- Covers the high part of a survey vehicle's sensor cabin and carries the lidar's pedestal.
- Datum: vehicle's middle plane, axle midpoint (y, front negative), ground (z).
- Side walls, 1.9 thick: upright at x ±231 up to z 665, then sloping in to x ±180 at z 717. Their front edge leans back by 30° and meets the top at y -115. Their rear edge leans forward by 35° and meets it at y 135.
- Hood: ends at the front slope at z 632, x ±195. Beside it the side walls' upper edges slope down to x ±231 at z 594.
- Floor tray: its rear wall ends at z 482.76. The shell lifts off it.
- Pedestal: centred at y 10, four M4 screws at ±61 both ways. They go on into nuts in a channel welded under the top.
- Lidar lead: through a grommet for a 25 mm hole, 20 behind the pedestal's centre.
- Load: lidar 0.87 kg on a 60 mm pedestal, at 2 g. Rain. 100 a year.

Rain decides how this is divided. If the top, the short windscreen and the rear wall were three sheets, two long welds would lie across the roof's highest edges. I fold them from one sheet instead, with a 60° bend in front and a 55° bend behind, and only the sides and the hood's edge are left to weld.

The sheet is 1.9 mm 5052 aluminium, laser-cut and bent, then welded and powder-coated with the rest of the shell. It needs no more thickness, because the channel beneath takes the lidar's rocking.

The rear wall should end about 1 mm above the tray's rear wall, so that the shell sits on its side screws and not on this edge. An outer face that ends at the cabin's waist, z 484, is too long for that: the square-cut edge reaches 1.9 x sin 35° = 1.09 mm lower on the inside, to z 482.91. That leaves 0.15 mm, which the two coats of powder can fill. So I end the outer face at z 484.85. The inside then ends at z 483.76, 1 mm above the tray.

The pedestal's four screws pass through 5.5 mm holes, a millimetre wider than usual for M4. The nuts sit in the channel, and welding moves it a little against the roof. The 25 mm hole for the lead lies within the pedestal's foot, out of the rain.

The model, in build123d:

```python
"""Roof."""

import math
from functools import cache
from build123d import *

SHEET = 1.9
THICK = 4.76
SEAM = 0.08  # root gap of a welded corner
CLEAR = {3: 3.4, 4: 4.5, 5: 5.5, 6: 6.6, 8: 8.5, 12: 12.5}  # clearance hole of each screw
DECK_Z = 407
RAIL = 40
RAIL_Z = DECK_Z + THICK
CABIN_Z = RAIL_Z + RAIL
CABIN_X, CABIN_FLOOR_X, CABIN_FRONT, WAIST_Z = 231, 200, -484, 484
HOOD_X, HOOD_Z, HOOD_SIDE_Z = 195, 632, 594
ROOF_X, ROOF_Z, ROOF_SIDE_Z, ROOF_FRONT, ROOF_REAR = 180, 717, 665, -115, 135
FRONT_RAKE, REAR_RAKE = 30, 35
SHELL_FLANGE = 32
SHELL_CORNER = 3
REAR_GAP = 1  # between the rear wall's lowest edge and the tray's rear wall
ROOF_HOLE = 25
PEDESTAL_SCREW = 61
LIDAR_LEAD = 20
TRAY_EDGE_Z = CABIN_Z + CABIN_X - CABIN_FLOOR_X
LIDAR_Y = (ROOF_FRONT + ROOF_REAR) / 2
SIDES = (1, -1)
X, Y, Z = Vector(1, 0, 0), Vector(0, 1, 0), Vector(0, 0, 1)


def ring(points):
    return list(zip(points, [*points[1:], points[0]]))


def facet(out, *corners):
    """A flat face of a sheet's outside: its corners, anticlockwise, and its normal, which lies toward out."""
    points = [Vector(c) for c in corners]
    normal = sum((a.cross(b) for a, b in ring(points)), Vector()).normalized()
    return (points, normal) if normal.dot(Vector(out)) > 0 else (points[::-1], -normal)


def meets(a, b, corners):
    """Whether the edge a-b lies along an edge of the facet with these corners."""
    way, length = (b - a).normalized(), (b - a).length
    return any(way.cross(c - a).length < 0.01 and way.cross(d - a).length < 0.01 and min(length, (c - a).dot(way)) - max(0, (d - a).dot(way)) > 1 for c, d in ring(corners))


def trimmed(skin, name, bends, t):
    """A facet's edges, each set back for its bend or seam: (start, end, neighbour, angle). At a seam the facet listed first covers the corner."""
    corners, normal = skin[name]
    names, lines = list(skin), []
    for a, b in ring(corners):
        way = (b - a).normalized()
        other = next((n for n in names if n != name and meets(a, b, skin[n][0])), None)
        angle = 0 if other is None else math.atan2(normal.cross(skin[other][1]).dot(way), normal.dot(skin[other][1]))
        radius = bends.get((name, other), bends.get((other, name)))
        if radius:
            back = (radius + t * (angle > 0)) * math.tan(abs(angle) / 2)
        elif angle > 0 and names.index(other) < names.index(name):
            back = t * max(math.sin(angle), math.tan(angle / 2)) + SEAM
        else:
            back = t * math.tan(max(angle - math.pi / 2, 0))
        shift = normal.cross(way) * back
        lines.append([a + shift, b + shift, other, angle, way])
    for first, second in ring(lines):
        turn = first[4].cross(second[4]).dot(normal)
        if abs(turn) > 1e-6:
            first[1] = second[0] = first[1] + first[4] * ((second[0] - first[1]).cross(second[4]).dot(normal) / turn)
    return [line[:4] for line in lines]


def folded(skin, pairs, t, radii=None):
    """A sheet of thickness t behind the facets named in pairs: a wall for each facet, and a bend between each pair (inner radius t, or as in radii)."""
    bends = {pair: (radii or {}).get(pair, t) for pair in pairs}
    edges = {name: trimmed(skin, name, bends, t) for name in dict.fromkeys(n for pair in pairs for n in pair)}
    with BuildPart() as sheet:
        for name, lines in edges.items():
            corners = [p for (_, end, *_), (start, *_) in ring(lines) for p in ([end] if (start - end).length < 1e-6 else [end, start])]
            extrude(Face(Wire.make_polygon(corners)), amount=t, dir=-skin[name][1])
        for (name, other), radius in bends.items():
            normal = skin[name][1]
            for (a, b, _, angle), (c, d, *_) in ((e, f) for e in edges[name] if e[2] == other for f in edges[other] if f[2] == name):
                way = (b - a).normalized()
                start, end = a + way * max(0, (d - a).dot(way)), a + way * min((b - a).length, (c - a).dot(way))
                if (end - start).dot(way) > 1:
                    centre = start + normal * (-radius - t if angle > 0 else radius)
                    add(Solid.revolve(Face(Wire.make_polygon([start, end, end - normal * t, start - normal * t])), abs(math.degrees(angle)), Axis(centre, way if angle > 0 else -way)))
    return sheet.part


def both(half):
    """An outline from its half at +x."""
    return [*half, *((-p[0], *p[1:]) for p in half[::-1])]


def corners_of(x, y):
    return [(u * x, v * y) for u in (-1, 1) for v in (-1, 1)]


def front_y(z):
    return CABIN_FRONT + (z - WAIST_Z) * math.tan(math.radians(FRONT_RAKE))


def screen_y(z):
    return ROOF_FRONT - (ROOF_Z - z) * math.tan(math.radians(FRONT_RAKE))


def rear_y(z):
    return ROOF_REAR + (ROOF_Z - z) * math.tan(math.radians(REAR_RAKE))


CABIN_REAR = rear_y(WAIST_Z)
PEDESTAL_SCREWS = corners_of(PEDESTAL_SCREW, PEDESTAL_SCREW)


@cache
def cabin_skin():
    tuck_z, tuck = TRAY_EDGE_Z + SHEET * 2 ** 0.5, SHELL_FLANGE / 2 ** 0.5  # the sides tuck in behind the tray's chamfers
    on = lambda rake, half: [(x, rake(z), z) for x, z in both(half)]
    foot = [(CABIN_X - SHELL_CORNER, WAIST_Z), (CABIN_X, WAIST_Z + SHELL_CORNER)]  # clears the tray's chamfers
    rear_lift = TRAY_EDGE_Z + REAR_GAP + SHEET * math.sin(math.radians(REAR_RAKE)) - WAIST_Z  # the square-cut edge reaches lower on the inside
    skin = {
        "front": facet(-Y, *on(front_y, [*foot, (CABIN_X, HOOD_SIDE_Z), (HOOD_X, HOOD_Z)])),
        "screen": facet(-Y, *on(screen_y, [(HOOD_X, HOOD_Z), (CABIN_X, HOOD_SIDE_Z), (CABIN_X, ROOF_SIDE_Z), (ROOF_X, ROOF_Z)])),
        "rear": facet(Y, *on(rear_y, [*((x, z + rear_lift) for x, z in foot), (CABIN_X, ROOF_SIDE_Z), (ROOF_X, ROOF_Z)])),
        "hood": facet(Z, *both([(HOOD_X, front_y(HOOD_Z), HOOD_Z), (HOOD_X, screen_y(HOOD_Z), HOOD_Z)])),
        "roof": facet(Z, *both([(ROOF_X, ROOF_FRONT, ROOF_Z), (ROOF_X, ROOF_REAR, ROOF_Z)]))}
    for s in SIDES:
        band = lambda first, last, *rows: [(s * x, first(z), z) for x, z in rows] + [(s * x, last(z), z) for x, z in rows[::-1]]
        outline = [(front_y, tuck_z), (front_y, HOOD_SIDE_Z), (screen_y, HOOD_SIDE_Z), (screen_y, ROOF_SIDE_Z), (rear_y, ROOF_SIDE_Z), (rear_y, tuck_z)]
        skin["side", s] = facet(s * X, *[(s * CABIN_X, rake(z), z) for rake, z in outline])
        skin["hood bevel", s] = facet(s * X, *band(front_y, screen_y, (CABIN_X, HOOD_SIDE_Z), (HOOD_X, HOOD_Z)))
        skin["roof bevel", s] = facet(s * X, *band(screen_y, rear_y, (CABIN_X, ROOF_SIDE_Z), (ROOF_X, ROOF_Z)))
        skin["tuck", s] = facet(s * X, *band(lambda z: CABIN_FRONT + 8, lambda z: CABIN_REAR - 8, (CABIN_X, tuck_z), (CABIN_X - tuck, tuck_z - tuck)))
    return skin


with BuildPart() as roof:
    add(folded(cabin_skin(), [("roof", "screen"), ("roof", "rear")], SHEET))
    with Locations((0, LIDAR_Y, ROOF_Z)):  # under the pedestal
        with Locations((0, LIDAR_LEAD)):
            Hole(ROOF_HOLE / 2, 2 * SHEET)
        with Locations(*PEDESTAL_SCREWS):
            Hole(CLEAR[5] / 2, 2 * SHEET)  # wide, for the weld's scatter

result = roof.part
```
